Please design the cover that closes the electronics bay under our sewer crawler, 300 a year. The body is brass. Datum: the middle of the front edge of the bay's mouth, y to the rear. The mouth is 46 mm wide and 216 long with 4.5 mm corners. The flat face round it is 68 wide and runs from y = −12 to 226. An O-ring groove in that face follows the mouth; its centre line is 2.1 mm outside it, and it is 2.1 wide. The face has fourteen M3 threads, at x = ±29.5 and y = −2, 22, 60.5, 99, 137.5, 176 and 214.5.

Gas inside reaches 0.7 bar. With the gas lost, water presses from outside with 1 bar. The pipe floor can be 21.5 mm below the face, and we want 17 mm of that kept clear. The bay is full of wires, so any height you can give it helps. Sewage, grit and scraping are normal.

The lid has to stay flat on an O-ring and take scrapes. I mill it from brass flat, the body's own metal, so the two form no galvanic couple.

It is 68 × 234 mm and 3 mm thick, which leaves 18.5 mm above the floor. A pocket 1 mm deep over the mouth gives the wires more height. It ends at the mouth's edge, so the O-ring still meets the full, flat face.

The 2 mm floor of the pocket is the weak place. Taken as a strip between the screw rows, 59 mm apart, it sees 0.07 × 59² / 8 = 30 N mm per mm, or 46 MPa. Water at 1 bar over the 46 mm mouth gives 40 MPa. The gas pushes with about 770 N, or 55 N a screw.

The screw holes are countersunk so that no head catches on the pipe, and the outer edge has a 0.8 mm chamfer.

CAD program (CadQuery, mm):

```python
"""Belly lid."""

import cadquery as cq

SIDES = (-1, 1)  # the crawler's right, then its left

BODY_X = 38
TAIL = 226
BODY_BEVEL = 4
BAY_X = 23
BAY_REAR = 216
LID_X, LID_FRONT, LID_T, LID_RELIEF, LID_BEVEL = BODY_X - BODY_BEVEL, -8, 3, 1, 0.8
LID_SCREWS = [(s * 29.5, y) for s in SIDES for y in (-2, *[22 + 38.5 * k for k in range(6)])]

bay_mouth = (
    cq.Workplane("XY", origin=(0, 0, -LID_RELIEF))
    .box(2 * BAY_X, BAY_REAR, LID_RELIEF, centered=(True, False, False))
    .edges("|Z")
    .fillet(4.5)
)

# the screws' countersinks open on the underside
underside = cq.Plane(origin=(0, 0, -LID_T), xDir=(-1, 0, 0), normal=(0, 0, -1))

lid = (
    cq.Workplane("XY", origin=(0, LID_FRONT, -LID_T))
    .box(2 * LID_X, TAIL - LID_FRONT, LID_T, centered=(True, False, False))
    .edges("|Z")
    .fillet(5)
    .faces("<Z")
    .edges()
    .chamfer(LID_BEVEL)
    .cut(bay_mouth)
    .copyWorkplane(cq.Workplane(underside))
    .pushPoints(LID_SCREWS)
    .cskHole(3.4, 6.72, 90)
)

result = lid
```
